A drone holds its height by a small air-pressure sensor on its flight board. Rotor gusts and light from nearby LEDs disturb the reading, so the sensor needs a cover that still lets the pressure through.

- Sensor: at most 2.5 mm square and 1 mm high, centred 11.5 mm from the middle of a round board of 15 mm radius.
- An aerial wire, 0.6 mm thick, crosses above at 13.1 mm from the middle, its centre 4.5 mm over the board. Do not touch it.
- It stays in place through vibration and falls, and goes on by hand in one movement.
- It must not press hard on the sensor.
- 30,000 a year.

Open-cell foam lets slow pressure changes through, damps gusts and keeps light off the sensor. It is also too soft to load it. The pad is die-cut from sheet with an adhesive border.

It is 5 mm square, which leaves at least 1.25 mm all round the sensor, 1 mm of it for the adhesive. Even its outer corners stay on the board, about 14 mm from the middle. At 3 mm thick, and with a recess for the sensor, it keeps some 2 mm of foam above the sensor and stops 1.2 mm below the aerial wire. The corners are rounded 1 mm, so they do not lift and peel.

The recess is 3 mm square and 1 mm deep, in the middle of the underside. Under a flat pad, a sensor 1 mm high would prop it up, hold the adhesive beside it off the board and could lift the top to within 0.2 mm of the wire. Two layers give the recess: 1 mm foam with adhesive on both faces, punched with the 3 mm hole, under plain 2 mm foam.

The part in CadQuery (millimetres):

```python
"""Barometer foam. The origin is the middle of its underside, on the board's face, 11.5 from the board's middle."""

import cadquery as cq

FOAM = (5, 5, 3)
FOAM_RECESS = (3, 1)  # square, deep: room for the sensor, punched through the lower of two layers


def make_barometer_foam():
    foam = (
        cq.Workplane("XY")
        .box(*FOAM, centered=(True, True, False))
        .edges("|Z")
        .fillet(1)
    )
    recess = cq.Workplane("XY").rect(FOAM_RECESS[0], FOAM_RECESS[0]).extrude(FOAM_RECESS[1])
    return foam.cut(recess)


result = make_barometer_foam()
```
